What we need is a foot for a 1.65 kg walking robot without balance sensing: it must stand still on one leg.

Datum: the ankle roll axis, which runs fore and aft. A servo lies on it, 10 mm toward the other foot and 30 mm outward, 10 mm above and below the axis, and 40.5 mm long fore and aft. Pilots for 2 mm screws are in its front and rear faces. Measured outward and up or down from the axis, they lie at (20, ±7) and (27, 0) in front, and at (-7.5, ±7.5), (12.5, ±7.5) and (27.5, ±7.5) behind. Round bosses stand on the axis, 13 mm across and 1.5 mm high in front, 12 mm across and 1.2 mm high behind. Discs of 20 mm turn on the axis beyond both faces, from 24 to 26.5 mm in front of the servo's middle and from 22.3 to 24.8 mm behind it.

The two ankle axes are 70 mm apart, and the feet must keep at least 4 mm from the robot's middle. A low ankle is steadier. Make one part for left and right; 2,000 a year.

Standing on one leg means getting the weight over one sole with little lean, so the inner edge goes as near the robot's middle as I dare: 29.5 mm from the axis, 5.5 mm short of the middle. That is the rim's outer face; the flat sole bears only as far as the rim's bend, 26.5 mm from the axis, so the weight must move 8.5 mm from the middle before one foot can carry it. Outward the sole runs 47.5 mm, and 60 mm each way fore and aft.

I cut it from one 1.5 mm sheet of 5052-H32. Two tabs are bent up out of the sole itself and grip the servo's front and rear faces, so no separate holder is needed. The opening they leave lies under the servo. The sole's underside is 14.6 mm below the axis, and the discs clear its top by 3.1 mm.

The foot is alike fore and aft, with the lower holes of both screw patterns in each tab, so it fits either leg. The hole at (-7.5, -7.5) in each tab stays empty: a pan head there, 1.6 mm high, would catch the rear disc, which turns 0.45 mm from the tab. An 8 mm rim stiffens the inner edge. Four windows save weight. With 16 N on the toe, 37 mm from the tab's 48.5 mm wide bend, the sheet there sees about 32 MPa, and less beside the windows.

The part in CadQuery (millimetres):

```python
"""Foot. About the ankle roll axis, alike fore and aft. Two tabs, bent up out of the opening, hold the servo."""

import math
import cadquery as cq

T, BEND_R = 1.5, 1.5
SETBACK = T + BEND_R  # of a square bend, from its outer face
CASE_HOLE = 2.2
SEAT_PLAY = 0.2  # of the servo between the tabs; the case's chamfers lead it in, and the screws draw the tabs against it
SERVO_H = 40.5
FACE = SERVO_H / 2
PATTERN_X, SQUARE, CIRCLE_R = 20, 7.5, 7  # the case's screw pattern: its middle, half its square, its circle
DRIVEN_PILOTS = [(PATTERN_X, CIRCLE_R), (PATTERN_X, -CIRCLE_R), (PATTERN_X + CIRCLE_R, 0)]
IDLER_PILOTS = [(PATTERN_X + i * SQUARE, j * SQUARE) for i in (-1, 1) for j in (1, -1)]
NOSE_PILOTS = [(-SQUARE, SQUARE), (-SQUARE, -SQUARE)]
HOLDER_HALF = FACE + SEAT_PLAY / 2 + T
BOSS_NOTCH_R = 8
SOLE_Z, FOOT_IN, FOOT_OUT, FOOT_HALF, FOOT_CLIP = -14.6, -26.5, 47.5, 60, (32, 34.5)
RIM_HALF, RIM_H, RIM_TAPER = 45, 8, 7
FOOT_OPENING = (-19, 38, 24.2)
TAB_ROOT, TAB_TOP, TAB_LOW = (-14, 34.5), (30.5, 4), (-11, -3)
FOOT_WINDOW_Y, FOOT_WINDOW_IN, FOOT_WINDOW_OUT = (35, 52), (-13, 0.5), (13, 23, 33.5)


def round_corners(panel, *corners):
    """The panel with its corners (x, y, radius) rounded."""
    plane = panel.plane
    for x, y, radius in corners:
        middle = plane.toWorldCoords((x, y, T / 2)).toTuple()
        panel = panel.edges(cq.NearestToPointSelector(middle)).fillet(radius)
    return panel


def outline(plane, *corners):
    """A panel through corners (x, y) or (x, y, radius)."""
    panel = cq.Workplane(plane).polyline([c[:2] for c in corners]).close().extrude(T)
    return round_corners(panel, *[c for c in corners if len(c) > 2])


def fold(plane, width):
    """A square bend about the plane's origin, from the panel below it to the one at its -x side."""
    c = math.sqrt(0.5)
    return (
        cq.Workplane(plane)
        .moveTo(0, -SETBACK)
        .threePointArc((-SETBACK * c, -SETBACK * c), (-SETBACK, 0))
        .lineTo(-BEND_R, 0)
        .threePointArc((-BEND_R * c, -BEND_R * c), (0, -BEND_R))
        .close()
        .extrude(width)
    )


(x0, x1, opening), (near, far), root_y, start = FOOT_OPENING, FOOT_WINDOW_Y, HOLDER_HALF + BEND_R, SOLE_Z + SETBACK
tab_bend = fold(cq.Plane.named("YZ", (TAB_ROOT[0], root_y, start)), TAB_ROOT[1] - TAB_ROOT[0])
rim_bend = fold(cq.Plane.named("XZ", (FOOT_IN, RIM_HALF, start)), RIM_HALF)

sole_plane = cq.Plane.named("XY", (0, 0, SOLE_Z))
sole = outline(sole_plane, (FOOT_IN, 0), (x0, 0), (x0, opening, 1), (TAB_ROOT[0], opening, 0.7), (TAB_ROOT[0], root_y),
               (TAB_ROOT[1], root_y), (TAB_ROOT[1], opening, 0.7), (x1, opening, 1), (x1, 0), (FOOT_OUT, 0),
               (FOOT_OUT, FOOT_CLIP[1], 4), (FOOT_CLIP[0], FOOT_HALF, 4), (FOOT_IN, FOOT_HALF, 4))
(a, b), (c, d, e) = FOOT_WINDOW_IN, FOOT_WINDOW_OUT
sole = sole.cut(outline(sole_plane, (a, near, 2), (b, near, 2), (b, far, 2), (a, far, 2)))
sole = sole.cut(outline(sole_plane, (c, near, 2), (e, near, 2), (d, far, 2), (c, far, 2)))

(top_x, top), (low_x, low), notch = TAB_TOP, TAB_LOW, BOSS_NOTCH_R
tab = (
    cq.Workplane("XZ", origin=(0, HOLDER_HALF, 0))
    .moveTo(TAB_ROOT[0], start)
    .lineTo(low_x, low)
    .lineTo(-math.sqrt(notch**2 - low**2), low)
    .threePointArc((0, -notch), (notch, 0))
    .lineTo(notch, top)
    .lineTo(top_x, top)
    .lineTo(TAB_ROOT[1], start)
    .close()
    .pushPoints([(x, y) for x, y in DRIVEN_PILOTS + IDLER_PILOTS + NOSE_PILOTS if y <= 0])
    .circle(CASE_HOLE / 2)
    .extrude(T)
)
tab = round_corners(tab, (low_x, low, 1.5), (notch, top, 1.5), (top_x, top, 2))

rim = outline(cq.Plane.named("YZ", (FOOT_IN - SETBACK, 0, SOLE_Z)),
              (0, SETBACK), (RIM_HALF, SETBACK), (RIM_HALF - RIM_TAPER, RIM_H, 3), (0, RIM_H))

foot = sole.union(tab_bend).union(tab).union(rim_bend).union(rim)
result = foot.mirror("XZ", union=True)
```
